- Keeps a pair of screw bearings in the end plate of an electric gripper.
- Bearings: outer rings 17 mm outside and 14.2 mm inside, standing 0.3 mm proud of the plate.
- Plate: three M2.5 threads, evenly spaced on a 24 mm circle round the bearings.
- A locknut, 11.6 mm over its corners, turns in the middle, level with the bearings' outer face.
- A belt runs 6.4 mm beyond the rings' face; cap screw heads 2.5 mm high must clear it too.
- Other parts leave a circle of 40 mm free.
- Thrust up to 590 N outwards, when the gripper holds work from inside.
- No copper, zinc or nickel alloys; 2,000 a year.

This is a flat disc with four holes, so it is laser-cut from 3 mm sheet and tumbled. Stainless 304 needs no plating, which suits the metals rule.

The 14 mm bore leaves 1.2 mm round the locknut's corners and still covers the whole width of the outer ring. Because the rings stand 0.3 mm proud, the retainer bears on them and not on the plate, so it clamps them even when their width varies.

At 590 N each of the three screws takes 197 N on top of its clamping force. The outside is 33 mm, which leaves 3 mm of metal beyond the 2.9 mm screw holes and stays inside the free circle. Sheet and screw heads together reach 5.5 mm, 0.9 mm short of the belt.

CAD program (build123d, mm):

```python
"""Bearing retainer."""

import math
from build123d import *

BOSS_PCD = 24
SHOULDER_BORE = 14
RETAINER_D = 33
RETAINER_T = 3
BRAKE_SCREWS, RETAINER_SCREWS = ([(BOSS_PCD / 2 * math.cos(math.radians(a + k * 120)), BOSS_PCD / 2 * math.sin(math.radians(a + k * 120))) for k in range(3)] for a in (90, 30))
CLEARANCE = {2.5: 2.9, 3: 3.4, 4: 4.5}
ON_BASE = (Align.CENTER, Align.CENTER, Align.MIN)

with BuildPart() as retainer:
    Cylinder(RETAINER_D / 2, RETAINER_T, align=ON_BASE)
    Hole(SHOULDER_BORE / 2)
    with Locations(*RETAINER_SCREWS):
        Hole(CLEARANCE[2.5] / 2)

result = retainer.part
```
